A trumpet valve springs back up after every note, and its stop must be silent. Design the cushion between the stem's collar and the top cap's ceiling.

Take the collar's upper face as datum. The collar is flat out to 13.3 mm diameter and the 5.3 mm stem rises from its middle. With the valve at rest the ceiling is 2 mm above the collar; it has a 6.5 mm hole for the stem. The cushion rides on the collar and is not fixed to it. About 70 g of valve arrives under a 1.8 N spring, thousands of times a day, with some oil about. The player should be able to replace it by hand. 9,000 a year.

Felt stays quiet and does not stick to the cap when oil reaches it, so I die-cut a washer from 2 mm felt sheet. The thickness sets the valve's rest height and with it the match between passages and ports, so a packed-down felt must be replaced.

The hole is 5.5 mm, loose enough on the 5.3 mm stem to slip on by hand. The outside is 13 mm, just inside the collar's flat. That leaves a web of 3.75 mm, which cuts cleanly, and about 100 mm² bearing on the ceiling round its hole. The spring presses it with only 0.018 MPa at rest.

The model, in CadQuery:

```python
"""Felt."""

import cadquery as cq

FELT, FELT_T, FELT_HOLE = 13, 2, 5.5

result = cq.Workplane("XY").circle(FELT / 2).circle(FELT_HOLE / 2).extrude(FELT_T)
```
